Two runners carry a 35.5 kg crop-spraying drone on the ground, and we'll need 2,000 a year. Each is held by two clamps with 18 mm bores, centred 62 mm ahead of and behind its middle; each clamp is 48 mm long.

The runner touches the ground through foam sleeves with 17.4 mm bores, pushed on from the ends. The end sleeves are 104 mm long and slightly thicker than the one in the middle, so they land first. To keep the aircraft from nosing over on rough ground, the runner should be at least 450 mm long.

For strength, take a 3 g landing on one runner: 1,045 N, shared by its two end sleeves. This is the part we'd rather lose than a leg or the tank, so it should be cheap. The ends must be suitable for rubber plugs. Stubble, mud, spray.

The clamps and sleeves fix a straight round bar of 18 mm, and cheapness settles the rest: plain tube, sawn square, no holes and no bends. Painted 6061-T6 stands the mud and is light.

I make it 526 mm long, for more footing than the 450 mm asked. The centre of an end sleeve is then 211 mm from the middle, 125 mm beyond the clamp's edge. At 522 N that is 65 N m. With a 1.2 mm wall the section modulus is 250 mm³, so the stress is 261 MPa, close to the yield near 275.

That is deliberate. In an ordinary landing, with 1 g on both skids, it sees 44 MPa. In anything worse than the 3 g case it should bend just outside the clamp, before the costlier parts, and a new length of tube puts it right. The open ends take standard ribbed plugs.

The part in build123d (millimetres):

```python
"""Skid."""

import math
from build123d import *

SKID_D = 18
SKID_WALL = 1.2
SKID_L = 526


def level(z, toward=1, x=0, y=0):
    """A sketch plane at height z that faces up or down."""
    return Plane((x, y, z), x_dir=(1, 0, 0), z_dir=(0, 0, math.copysign(1, toward)))


bore = SKID_D - 2 * SKID_WALL
outside = SKID_D
height = SKID_L
z = -SKID_L / 2

with BuildPart() as part:
    with BuildSketch(level(z)):
        Circle(outside / 2)
        Circle(bore / 2, mode=Mode.SUBTRACT)
    extrude(amount=height)

result = part.part
```
